This piece joins three things that spin together on a drone's motor: magnet ring, shaft and propeller. It turns at up to 3,800 rpm.

Datum: the ring's upper face, on the motor's axis, up positive. The ring is 89 mm outside and 86 mm inside, and its magnets begin 3 mm down. They run 0.5 mm from the stator. The stator's coils reach up to -1 mm, within a 77 mm circle, and stand still.

The shaft has a 15 mm collar whose face is at +7 mm. Above it a 10.03 mm seat runs to +12.5 mm, followed by a 9.96 mm pilot that centres the propeller's adapter. The adapter is 32 mm across, with four M4 screws on a 23 mm circle.

Thrust is 66 N and torque 2.8 N m. Cooling air has to pass through the motor from end to end, in sea air. 200 a year.

Run-out matters most, since the air gap is only 0.5 mm. So the ring's spigot and the shaft's bore are turned in one chucking, from 6061 bar. The spigot is 85.94 mm across and 2.5 mm long, and ends 0.5 mm short of the magnets. The bore is 10 mm, a press fit of 0.03 mm on the shaft.

The hub is 40 mm wide and 6 mm thick. It sits on the collar at +7 mm, and its top at +13 mm carries the adapter on four M4 threads. From there the cap slopes down to the rim, clear of the coils.

Eight windows between 21 and 39.5 mm radius let the air through. The spokes between them are 4 mm wide and taper from about 6 mm deep at the hub to 3.4 mm outside. Torque puts only 2.8 / 0.03 / 8 = 12 N on each at mid length. Rounded window corners, 3.2 mm, suit the cutter and avoid notches.

CAD program (build123d, mm):

```python
"""Bell cap. The ring's upper face, the brief's datum, lies at z = 40 here."""

import math
from build123d import *

LEAD_IN = 0.4
MOTOR_D = 89
SPOKE = 4
VENT_R = 3.2
RING_Z = 20
RING_H = 20
RING_BORE = 86
CAP_SPIGOT, CAP_RIM, CAP_TOP, CAP_HUB, CAP_HUB_T, CAP_BORE = 2.5, 44.5, 53, 40, 6, 82
CAP_VENTS, CAP_VENT_IN, CAP_VENT_OUT = 8, 21, 39.5
SHAFT_PILOT = 10
PROP_PCD = 23
RING_TOP = RING_Z + RING_H


def ring_of(count, diameter, start=0):
    """Evenly spaced spots on a circle."""
    return [(diameter / 2 * math.cos(a), diameter / 2 * math.sin(a)) for a in (math.radians(start + 360 * k / count) for k in range(count))]


def outline(plane, *corners):
    """A closed polygon on a plane."""
    with BuildSketch(plane) as shape:
        with BuildLine():
            Polyline(*corners, close=True)
        make_face()
    return shape.sketch


def circles(plane, diameter, spots):
    with BuildSketch(plane) as shape:
        with Locations(*spots):
            Circle(diameter / 2)
    return shape.sketch


def vent_windows(count, inner, outer, start):
    """Windows between spokes."""
    with BuildSketch() as windows:
        Circle(outer)
        Circle(inner, mode=Mode.SUBTRACT)
        with PolarLocations(outer, count, start):
            Rectangle(2 * outer - inner, SPOKE, mode=Mode.SUBTRACT)
        fillet(windows.vertices(), VENT_R)
    return windows.sketch


PROP_SPOTS = ring_of(4, PROP_PCD, 45)
CAP_SPIGOT_D = RING_BORE - 0.06
CAP_UNDER = CAP_TOP - CAP_HUB_T

r, spigot, c = MOTOR_D / 2, CAP_SPIGOT_D / 2, LEAD_IN
with BuildPart() as cap:
    revolve(outline(Plane.XZ, (SHAFT_PILOT / 2, CAP_TOP), (CAP_HUB / 2, CAP_TOP), (r, CAP_RIM), (r, RING_TOP), (spigot, RING_TOP), (spigot, RING_TOP - CAP_SPIGOT + c), (spigot - c, RING_TOP - CAP_SPIGOT),
                    (CAP_BORE / 2, RING_TOP - CAP_SPIGOT), (CAP_BORE / 2, CAP_RIM - 2), (CAP_HUB / 2, CAP_UNDER), (SHAFT_PILOT / 2 + c, CAP_UNDER), (SHAFT_PILOT / 2, CAP_UNDER + c)), Axis.Z)
    extrude(vent_windows(CAP_VENTS, CAP_VENT_IN, CAP_VENT_OUT, 0), amount=CAP_TOP, mode=Mode.SUBTRACT)
    extrude(circles(Plane.XY, 4, PROP_SPOTS), amount=CAP_TOP, mode=Mode.SUBTRACT)

result = cap.part
```
